Design the screw that closes a vent or drain port on an oil radiator. A fitter eases it one or two turns to bleed air, and must not have to take it out.

- Port, measured inwards from its outer face: a recess 19.5 mm across and 2.4 mm deep, then an M12 × 1.5 thread down to 20 mm. The pipe's bore begins at 23 mm, and nothing may enter it.
- A rubber washer lies in the recess: 18 mm outside, 12 mm bore, 3 mm thick when free. The screw must squeeze it and come to rest on the port's face, which is 24 mm in diameter.
- Spanner torque up to 40 N·m.
- Outdoors, with transformer oil inside.
- 4,000 a year.

Air needs a way past the thread, so I drill a 3 mm hole up the shank and a 2 mm hole into it from one side, just under the head. Screwed down, the head presses on the washer and shuts that path. One turn lifts the head 1.5 mm; the washer recovers 0.6 mm, and 0.9 mm is left for air to escape.

The cross hole lies in a neck 9.8 mm in diameter and 4 mm long, which also gives the threading tool its run-out. The neck is the weak place. With the 3 mm bore its torsion modulus is 183 mm³, so 40 N·m gives 218 MPa of shear if the thread binds, and more beside the cross hole. Mild steel yields in shear near 135 MPa. Heat-treated 42CrMo4 holds, and it is plated against rust.

I turn it from 22 mm hexagon bar. That spans the recess and lands on the port's face. The shank is 19 mm long and stops 4 mm short of the pipe's bore.

The part in FreeCAD (millimetres):

```python
"""Plug. Eased by a turn, it bleeds through the shank and out under the head."""

from math import cos, radians, sin, tan

import FreeCAD as App
import Part
from FreeCAD import Vector

THREAD = 12
PLUG_AF, PLUG_HEAD = 22, 8
PLUG_L, PLUG_CHAMFER, RELIEF_D, RELIEF_L = 19, 1.2, 9.8, 4
BLEED_D, CROSS_D = 3, 2


def hexagon(across_flats, height, both_ends=True):
    """A hexagon head or nut with its corners chamfered at 30 degrees."""
    flat = across_flats / 2
    radius = flat / cos(radians(30))
    points = [
        Vector(radius * cos(radians(a)), radius * sin(radians(a)), 0)
        for a in range(0, 360, 60)
    ]
    head = Part.Face(Part.makePolygon(points + points[:1])).extrude(Vector(0, 0, height))

    # Cones that touch the flats at the end faces; their seams lie at mid-flat
    wide = flat + height / tan(radians(30))
    cones = [Part.makeCone(wide, flat, height)]
    if both_ends:
        cones.append(Part.makeCone(flat, wide, height))
    for cone in cones:
        cone.rotate(Vector(0, 0, 0), Vector(0, 0, 1), 30)
        head = head.common(cone)
    return head


shank = Part.makeCylinder(THREAD / 2, PLUG_L - RELIEF_L, Vector(0, 0, -PLUG_L))
end_edge = min(shank.Edges, key=lambda e: e.CenterOfMass.z)
shank = shank.makeChamfer(PLUG_CHAMFER, [end_edge])
relief = Part.makeCylinder(RELIEF_D / 2, RELIEF_L, Vector(0, 0, -RELIEF_L))
head = hexagon(PLUG_AF, PLUG_HEAD, both_ends=False)
plug = shank.fuse(relief).fuse(head).removeSplitter()

bleed = Part.makeCylinder(BLEED_D / 2, PLUG_L, Vector(0, 0, -PLUG_L))
tip = Part.makeCone(BLEED_D / 2, 0, BLEED_D / 2 / tan(radians(59)))
cross = Part.makeCylinder(CROSS_D / 2, RELIEF_D, Vector(0, 0, -RELIEF_L / 2), Vector(1, 0, 0))
plug = plug.cut(bleed).cut(tip).cut(cross)

result = plug.removeSplitter()
Part.show(result)
```
